Two upright legs carry a camera over its tilt gearbox, one on each side. I'd like one part for both.

The tilt axis is the datum. The shaft there is 8 mm, and its flat for an M3 × 6 set screw faces rearward, 35° below level. The gearbox stays still while the legs swing ±47°; its farthest upper corner lies 28.3 mm from the axis. Above it a bar, 22 mm deep front to back, joins the legs. It has two M3 × 12 screws for each leg, 12 mm apart front to back, through its 6 mm thickness.

On one side of each yoke a 4 mm steel pin, 13 mm above the axis, sticks out toward the gearbox and stops the swing. The motor can drive it against its stop with 3 N m. You have up to 8 mm of width for the leg. Camera, lens and load weigh 0.52 kg. Forty a year.

One part can serve both sides if its holes go right through, so every leg gets the stop pin's hole, and only half of them get a pin.

I mill it from 6061-T6, 6 mm thick and 22 mm deep like the bar. The foot is round about the shaft, with an 11 mm radius, so the set screw's thread meets the edge squarely at 35° below level and has 7 mm of metal to hold it. The top lies 32 mm above the axis, and the bar then passes the gearbox's corner with 3.7 mm to spare.

The bore is reamed to 8.03 mm for a slip fit. The pin's hole is 3.98 mm, for a press fit. Against the stop the pin takes 3 N m / 13 mm = 231 N, and 3 N m bends the leg with only about 6 MPa.

Two M3 threads, 7 mm deep, enter the top edge and take the 6 mm of screw that come through the bar. The leg is tumbled and anodised.

The model, in build123d:

```python
"""Yoke leg, drawn lying flat: z is the tilt axis, from the middle of the thickness; +y is up and +x rearward."""

from build123d import *

PITCH = {3: 0.5, 4: 0.7, 5: 0.8}
EDGE = 0.3  # lead-in chamfer
SLIP = 0.03  # goes on the bore of a slip fit, or comes off its shaft
AXLE_BEARING = (8, 16, 5)  # F688, the tilt shaft's bearing: bore, outside and width


def grid_of(dx, dy, centre=(0, 0)):
    return [(centre[0] + i * dx / 2, centre[1] + j * dy / 2) for i, j in ((-1, -1), (1, -1), (1, 1), (-1, 1))]


PAN_RANGE = 82
TILT_RANGE = 47
DOWEL_PRESS = 3.98
STOP_R = 13
TILT_CLOCK = TILT_RANGE - PAN_RANGE
YOKE_W, YOKE_DEPTH, YOKE_T, YOKE_RISE = 62, 22, 6, 32
YOKE_SCREWS = grid_of(YOKE_W - YOKE_T, 12)
HIGH = (Align.CENTER, Align.CENTER, Align.MAX)


def on(z, points, down=False):
    """Places on a level face that looks up, or down."""
    return [Pos(x, y, z) * Rot(180 * down, 0, 0) for x, y in points]


def facing(point, normal):
    return Plane(point, z_dir=normal).location


def holes(places, d, depth):
    with Locations(*places):
        Cylinder(d / 2, depth, align=HIGH, mode=Mode.SUBTRACT)


def seats(places, d, depth):
    """Reamed or bored, with a lead-in chamfer."""
    holes(places, d, depth)
    with Locations(*places):
        Cone(d / 2, d / 2 + EDGE, EDGE, align=HIGH, mode=Mode.SUBTRACT)


def blind_threads(places, thread, depth):
    """Tapped to depth, and drilled three pitches deeper."""
    holes(places, thread, depth)
    holes(places, thread - PITCH[thread], depth + 3 * PITCH[thread])


YOKE_LEG_SCREW_X, YOKE_THREAD = sorted({y for _, y in YOKE_SCREWS}), 7

with BuildPart() as part:
    with BuildSketch():
        Circle(YOKE_DEPTH / 2)
        Rectangle(YOKE_DEPTH, YOKE_RISE, align=(Align.CENTER, Align.MIN))
    extrude(amount=YOKE_T / 2, both=True)
    seats(on(YOKE_T / 2, [(0, 0)]) + on(-YOKE_T / 2, [(0, 0)], down=True), AXLE_BEARING[0] + SLIP, YOKE_T)
    seats(on(YOKE_T / 2, [(0, STOP_R)]), DOWEL_PRESS, YOKE_T)
    holes([Rot(0, 0, TILT_CLOCK) * facing((YOKE_DEPTH / 2, 0, 0), (1, 0, 0))], 3, YOKE_DEPTH / 2)
    blind_threads([facing((x, YOKE_RISE, 0), (0, 1, 0)) for x in YOKE_LEG_SCREW_X], 3, YOKE_THREAD)

result = part.part
```
